Tray in the nose of an electric drone, 40 a year. x runs aft from the wing's leading edge, y to starboard.
- Carries two packs of 136 × 68 × 85 mm and 1.37 kg side by side, centred on x -136. Load at 4 g: 107 N.
- Packs are changed without tools: two 20 mm straps at x -186 and -90 go round both packs and under the tray. A 3 mm plywood wall with three 24 mm tabs (y -48, 0, 48) stands at each end of the packs.
- Rests on cross webs at x -170 and -70, which start 41 mm from the centreline, with an M3 insert in each at y ±76.
- Power board above it: M3 at x -56 and -6, y ±50. Its underside and the packs need air.
- Main fuse, 54 × 20: M3 from below at x -42 and -22, y -89.
- Free room: x -215 to 5; y ±84 at the front end, ±105 behind x -110.

Everything here bolts, straps or slots into one plane, so a flat plate does the job. Laser-cut plywood, 3 mm and varnished, is light and doesn't conduct under a power board.

The plate is 164 mm wide under the packs. Behind x -63 it widens to 202 mm, because the fuse sits out at y -89, beside the board.

Strap slots of 25 × 4 mm lie at y ±70, just outside the packs, so the straps pull straight down. The end walls' tabs drop into 3.2 × 24.2 mm slots, placed to leave each pack 0.2 mm at both ends.

Two windows of 48 × 36 mm under the packs and one of 36 × 120 mm under the board let air through. Between the webs, 100 mm apart, 92 mm of solid width remains. The packs' 107 N bends it lengthwise to about 10 MPa, so the windows cost no needed strength.

CAD program (build123d, mm):

```python
"""Battery tray, drawn with its underside at z 0; in the drone that lies 54 mm above the floor."""

from build123d import *

CUT = Mode.SUBTRACT
SIDES = (-1, 1)  # port, starboard
M3_CLEAR = 3.4
PLY = 3
SLOT_PLAY = 0.2
TAB = 24
BATTERY_TRAY, BATTERY_POSTS = (-211, 1, 82, 54), [(x, y) for x in (-170, -70) for y in (-76, 76)]  # from, to, half width, underside
TRAY_WING = (-63, 101)
STOP_TABS = (-48, 0, 48)
PACK, PACK_X, STRAP_X, STRAP = (136, 68, 85), -136, (-186, -90), (20, 1.2)
BOARD_X = -31
BOARD_HOLES = [(x, y) for x in (-25, 25) for y in (-50, 50)]
FUSE_AT = (-32, -89)
FUSE_SCREWS = 20


def both(half, middle=0):
    return middle - half, middle + half


def window(x, y, corner, mode=CUT):
    """A rounded rectangle in a sketch, between two values on each axis."""
    with Locations((sum(x) / 2, sum(y) / 2)):
        RectangleRounded(abs(x[1] - x[0]), abs(y[1] - y[0]), corner, mode=mode)


def tray_plate(tray, screws):
    x0, x1, half, _ = tray
    with BuildSketch() as plate:
        with Locations(((x0 + x1) / 2, 0)):
            RectangleRounded(x1 - x0, 2 * half, 6)
        with Locations(*screws):
            Circle(M3_CLEAR / 2, mode=CUT)
    return plate.sketch


BOARD_SCREWS = [(BOARD_X + x, y) for x, y in BOARD_HOLES]
HOLDER_SCREWS = [(x, FUSE_AT[1]) for x in both(FUSE_SCREWS / 2, FUSE_AT[0])]
STOPS_X = both((PACK[0] + PLY) / 2 + SLOT_PLAY, PACK_X)

with BuildPart() as tray:
    with BuildSketch():
        add(tray_plate(BATTERY_TRAY, BATTERY_POSTS))
        window((TRAY_WING[0], BATTERY_TRAY[1]), both(TRAY_WING[1]), 6, Mode.ADD)
        with Locations(*BOARD_SCREWS, *HOLDER_SCREWS):
            Circle(M3_CLEAR / 2, mode=CUT)
        with Locations(*[(x, side * (PACK[1] + 2)) for x in STRAP_X for side in SIDES]):
            SlotOverall(STRAP[0] + 5, 4, mode=CUT)
        with Locations(*[(x, y) for x in STOPS_X for y in STOP_TABS]):
            Rectangle(PLY + SLOT_PLAY, TAB + SLOT_PLAY, mode=CUT)
        window(both(18, BOARD_X), both(60), 8)  # air to the underside of the board and the packs
        for side in SIDES:
            window(both(24, PACK_X), both(18, side * PACK[1] / 2), 8)
    extrude(amount=PLY)

result = tray.part
```
